We need the cover for the port main gear of a 2.5 m cargo drone. Coordinates in mm: x outboard from the centreline, y aft from the display post, z up from the thrust line.

- It closes against the fuselage, whose lower section is close to (x/162)^4.6 + (z/210)^4.6 = 1 from y −250 aft. Ahead of that it tapers, to (x/161)^4.2 + (z/206)^4.2 = 1 at y −420.
- Two fuselage bosses end at z −192, at x 135, y −300 and −20. Each has a 2.3 mm pilot hole, 11 deep.
- Retracted, two 60 mm wheels lie at y −230 and −162, z −180, from x 175; their axles end at x 196.5.
- The leg, x 136 to 156, swings down and aft about y −96, z −180. Its heel reaches y −65.

The wheels should lie flush and drop with nothing else moving first. Loads are air only, at 25 m/s in dry weather. Ten a year.

With about 380 Pa of air pressure and no gear load, this is a thin streamlined shell. I print it in PA12: the double curvature needs no mould, and the open fuselage side lets the powder out.

- The body runs from y −420 to 125 with a 1.6 mm wall; its thin tips are solid.
- Its underside reaches z −211 at the middle and rises toward the outer edge, so the tyres at −210 lie flush to within about 3 mm.
- An open well replaces doors. It runs from y −266 to −61, which leaves 6 mm ahead of the front tyre and 4 mm behind the heel. It stops at x 202, 5.5 mm outside the axle ends, so an outer lip remains.
- The inner edge is cut to the fuselage curve with a 0.15 mm gap. Ahead of about y −400 the slender nose alone would not close: it would stand off the fuselage, by about 10 mm at the tip. A solid web, 10 mm wide, therefore fills the space between them and is cut to the same 0.15 mm gap.
- Two 11 mm posts meet the bosses. Screws enter from below through 3.4 mm holes, with their heads sunk in 6.5 mm recesses that leave 4 mm to clamp.

The model, in build123d:

```python
"""Gear fairing port."""

import functools
import math
from build123d import *

FUSELAGE = [(-1228, 45, -49, 46, 0, 2.1, 2.1), (-1150, 68, -82, 70, 0, 2.2, 2.3), (-1000, 101, -124, 104, 0, 2.3, 2.6), (-800, 133, -167, 137, 0, 2.5, 3.1),
            (-600, 153, -194, 158, 0, 2.7, 3.7), (-420, 161, -206, 170, 0, 2.9, 4.2), (-250, 162, -210, 176, 0, 3, 4.6), (100, 162, -210, 152, 0, 3, 4.6),
            (260, 160, -206, 132, 0, 3, 4.5), (420, 151, -178, 112, 0, 2.9, 4.2), (600, 117, -122, 92, 0, 2.6, 3.4), (800, 70, -58, 72, 10, 2.3, 2.6),
            (1000, 32, 0, 56, 29, 2, 2), (1060, 17, 19, 51, 35, 2, 2)]
SKIN = 1.4
FAIRING = [(-420, 7, -190, -178, -184, 2, 2), (-370, 30, -200, -163, -182, 2.2, 2.3), (-290, 53, -208, -147, -179, 2.4, 2.6), (-200, 66, -211, -138, -176, 2.6, 2.8),
           (-90, 68, -211, -135, -175, 2.6, 2.8), (10, 52, -206, -142, -175, 2.4, 2.6), (90, 26, -194, -158, -176, 2.2, 2.2), (125, 7, -183, -171, -177, 2, 2)]
FAIRING_X = 150
FAIRING_WEB = [(153, -180), (147, -188), (127, -173), (133, -165)]  # x, z; from the nose into the fuselage
FAIRING_SCREWS, FAIRING_SEAT, FAIRING_GRIP = [(135, -300), (135, -20)], -192, 4
BOND = 0.15
MAIN_TRUNNION = (-96, -180)
WELL_YS = (-266, -61)
WELL_X = 202
CUT = Mode.SUBTRACT
FAR = 700


def sin(angle):
    return math.sin(math.radians(angle))


def cos(angle):
    return math.cos(math.radians(angle))


def slab(x0, x1, y0, y1, z0, z1):
    return Solid.make_box(abs(x1 - x0), abs(y1 - y0), abs(z1 - z0), Plane((min(x0, x1), min(y0, y1), min(z0, z1))))


def rod(a, b, d):
    a, b = Vector(a), Vector(b)
    return Solid.make_cylinder(d / 2, (b - a).length, Plane(a, z_dir=b - a))


def between(rows, at):
    """The row at that place, on curves that pass through the given rows and never overshoot them."""
    rates = [[(v - u) / (b[0] - a[0]) for u, v in zip(a, b)] for a, b in zip(rows, rows[1:])]
    slopes = [rates[0], *([2 * p * q / (p + q) if p * q > 0 else 0 for p, q in zip(a, b)] for a, b in zip(rates, rates[1:])), rates[-1]]
    k = sum(row[0] <= at for row in rows[1:-1])
    h = rows[k + 1][0] - rows[k][0]
    t = (at - rows[k][0]) / h
    return [(1 + 2 * t) * (1 - t) ** 2 * a + t * (1 - t) ** 2 * h * p + t * t * (3 - 2 * t) * b + t * t * (t - 1) * h * q for a, b, p, q in zip(rows[k], rows[k + 1], slopes[k], slopes[k + 1])]


def spread(a, b, step):
    count = math.ceil((b - a) / step)
    return [a + (b - a) * k / count for k in range(count + 1)]


def half_oval(rows, y, inset=0):
    """Points (x, z) on the port half of a section, from keel to crown."""
    row, ahead = between(rows, y), between(rows, y - 1)
    half, keel, crown = (row[k] + way * inset * math.hypot(1, row[k] - ahead[k]) for k, way in ((1, -1), (2, 1), (3, -1)))
    mid, points = row[4], []
    for angle in spread(-90, 90, 9):
        full, high = (row[5], crown - mid) if angle > 0 else (row[6], mid - keel)
        reach = (abs(cos(angle)) ** full + abs(sin(angle)) ** full) ** (-1 / full)
        points.append((round(half * reach * cos(angle), 9), mid + high * reach * sin(angle)))
    return points


def oval(rows, y, inset, x):
    points, edges = half_oval(rows, y, inset), []
    for way, line in ((1, points), (-1, points[::-1])):
        ends = [Vector(way * line[1][0], 0, 0), Vector(-way * line[-2][0], 0, 0)]
        edges.append(Edge.make_spline([Vector(x + way * u, y, z) for u, z in line], ends, parameters=list(range(len(line))), scale=False))
    return Wire(edges)


def hull(y0, y1, inset=0, rows=FUSELAGE, x=0, step=50):
    return Solid.make_loft([oval(rows, y, inset, x) for y in spread(y0, y1, step)])


@functools.cache
def make_gear_fairing_port():
    y0, y1 = FAIRING[0][0], FAIRING[-1][0]
    with BuildPart() as part:
        add(hull(y0, y1, 0, FAIRING, FAIRING_X, 30))
        add(Solid.extrude(Face(Wire.make_polygon([(x, y0, z) for x, z in FAIRING_WEB])), (0, 40, 0)))  # closes the nose against the fuselage
        add(hull(y0 + 20, y1 - 15, SKIN + 0.2, FAIRING, FAIRING_X, 30).cut(*(rod((*at, -FAR), (*at, FAIRING_SEAT), 11) for at in FAIRING_SCREWS)), mode=CUT)
        add([rod((*at, -FAR), (*at, top), d) for at in FAIRING_SCREWS for top, d in ((FAIRING_SEAT - FAIRING_GRIP, 6.5), (FAIRING_SEAT + 1, 3.4))], mode=CUT)
        add(hull(y0 - 10, y1 + 10, -BOND), mode=CUT)
        add(slab(0, WELL_X, *WELL_YS, -FAR, MAIN_TRUNNION[1]), mode=CUT)  # the wheels lie flush in an open well
    return part.part


result = make_gear_fairing_port()
```
